- Last wheel of the elbow drive in a robot's turret. It turns free on the 16 mm shoulder shaft and drives a smaller pulley beside it.
- The belt is GT type, 5 mm pitch, 15 mm wide, at x = 39.8 to 54.8 from the arm's middle plane. It comes from a 22-tooth pinion with flanges on both sides, and the ratio must be 2.73:1.
- The smaller pulley starts at x = 55.2. Its teeth's roots lie at 22.9 mm radius. The two must turn as one, without play.
- Both sit on one bronze bush, 20 mm outside and 32 mm long.
- A fixed washer ends at x = 39.3 on the inner side.
- Peak torque passed on: 32 N m, in both directions.
- 100 a year.

22 teeth times 2.73 makes 60 teeth, 94.4 mm over the tips. The wheel is a 15.8 mm slice of ready-toothed aluminium bar, turned, bored to 20 mm for the bush and anodised. It fills the space from x = 39.4 to 55.2 and leaves 0.4 mm beside the belt. The pinion's flanges guide the belt, so the wheel needs none.

Making wheel and small pulley in one piece would mean cutting one set of teeth. As two slices of stock bar they only have to be joined. Two 5 mm dowels at 17.5 mm radius do that. They leave 5 mm of metal to the bush and 2.9 mm to the small pulley's tooth roots.

At 32 N m each dowel carries 32 / (2 × 0.0175) = 914 N, which is 47 MPa in shear. The holes are reamed 0.02 mm under size through both pieces together, so the drive has no play when it reverses.

The model, in build123d:

```python
"""Elbow wheel. Its axis is z, which runs outward along the brief's x; z = 0 is the inner face, at x = 39.4."""

import math
from functools import cache
from build123d import *

END_PLAY = 0.1
EDGE = 0.5  # lead-in chamfer
DOWEL_PRESS = 0.02  # the undersize reamer for a pressed dowel
DOWEL_D = 5
GT = {3: (0.38, 0.9, 1.15, 0.3, 1.25), 5: (0.57, 1.5, 1.95, 0.55, 1.85)}  # by pitch: pitch line over the tips, groove's radius and depth, tip radius, belt's back
SHOULDER_D = 16
SHOULDER_TEETH = 60
ELBOW_D = 12
ELBOW_BELT_X = 55.4
WHEEL_DOWEL_R = 17.5
RELAY_X = 17.2
RELAY_W = {SHOULDER_D: 21, ELBOW_D: 22}
WASHER_X = RELAY_X + RELAY_W[SHOULDER_D] + END_PLAY
WASHER_T = 1
STACK_X = WASHER_X + WASHER_T + END_PLAY


def polar(radius, angle, centre=(0, 0)):
    return (centre[0] + radius * math.cos(math.radians(angle)), centre[1] + radius * math.sin(math.radians(angle)))


def pair(radius, angles=(0, 180)):
    """Two dowels on a circle."""
    return [polar(radius, angle) for angle in angles]


def between(a, b, run, left=0):
    """The point `run` along the line from a to b, and `left` to the left of it."""
    ux, uy = ((q - p) / math.dist(a, b) for p, q in zip(a, b))
    return (a[0] + ux * run - uy * left, a[1] + uy * run + ux * left)


def figure(plane, corners):
    """A sketch through corners (x, y) or (x, y, radius)."""
    with BuildSketch(plane) as sketch:
        Polygon(*[c[:2] for c in corners], align=None)
        for x, y, radius in (c for c in corners if len(c) > 2 and c[2]):
            fillet(sketch.vertices().sort_by_distance((x, y, 0))[0], radius)
    return sketch.sketch


def rounds(plane, points, d, height, mode=Mode.ADD):
    with BuildSketch(plane) as sketch:
        with Locations(*points):
            Circle(d / 2)
    extrude(sketch.sketch, abs(height), dir=plane.z_dir * math.copysign(1, height), mode=mode)


def holes(plane, points, d, depth):
    """Holes along the plane's normal; a negative depth goes against it."""
    rounds(plane, points, d, depth, Mode.SUBTRACT)


def spun(outline, mode=Mode.ADD):
    """Revolves an outline of (radius, z) about Z."""
    revolve(figure(Plane.XZ, outline), Axis.Z, mode=mode)


def stepped(steps, bore=0, edge=EDGE, mode=Mode.ADD):
    """Revolves steps (diameter, z from, z to) round a bore, with a chamfer at each end."""
    outline = [p for d, z0, z1 in steps for p in ((d / 2, z0), (d / 2, z1))]
    (r0, z0), (r1, z1), r = outline[0], outline[-1], bore / 2
    inside = [(r + edge, z1), (r, z1 - edge), (r, z0 + edge), (r + edge, z0)] if bore else [(0, z1), (0, z0)]
    spun([(r0 - edge, z0), (r0, z0 + edge), *outline[1:-1], (r1, z1 - edge), (r1 - edge, z1), *inside], mode)


def tip_r(pitch, teeth):
    return pitch * teeth / math.tau - GT[pitch][0]


@cache
def tooth_section(pitch, teeth):
    """Toothed bar for GT belts: each groove's round bottom flares into the tip radii."""
    _, bottom, depth, corner, _ = GT[pitch]
    tip = tip_r(pitch, teeth)
    low, high = tip - depth + bottom, tip - corner
    half = math.degrees(math.acos((low**2 + high**2 - (bottom + corner) ** 2) / (2 * low * high)))
    flanks = [between((low, 0), polar(high, s * half), bottom) for s in (-1, 1)]
    with BuildLine() as tooth:
        RadiusArc(polar(tip, -half), flanks[0], -corner)
        ThreePointArc(flanks[0], (tip - depth, 0), flanks[1])
        RadiusArc(flanks[1], polar(tip, half), -corner)
        RadiusArc(polar(tip, half), polar(tip, 360 / teeth - half), -tip)
    with BuildSketch() as section:
        make_face([edge.rotate(Axis.Z, 360 * k / teeth) for k in range(teeth) for edge in tooth.edges()])
    return section.sketch


def toothed_bar(pitch, teeth, z0, z1):
    extrude(tooth_section(pitch, teeth).moved(Pos(0, 0, z0)), z1 - z0, dir=(0, 0, 1))


def pulley(pitch, teeth, steps, bore):
    """A length of toothed bar, turned to steps; the step without a diameter keeps its teeth."""
    toothed_bar(pitch, teeth, steps[0][1] - 1, steps[-1][2] + 1)
    stepped([(d or 2 * tip_r(pitch, teeth) + 0.2, z0, z1) for d, z0, z1 in steps], bore, 0.35, Mode.INTERSECT)


DOUBLE_X = ELBOW_BELT_X - 0.2
ELBOW_WHEEL_W = DOUBLE_X - STACK_X

with BuildPart() as wheel:
    pulley(5, SHOULDER_TEETH, [(None, 0, ELBOW_WHEEL_W)], SHOULDER_D + 4)
    holes(Plane.XY, pair(WHEEL_DOWEL_R), DOWEL_D - DOWEL_PRESS, ELBOW_WHEEL_W)

result = wheel.part
```
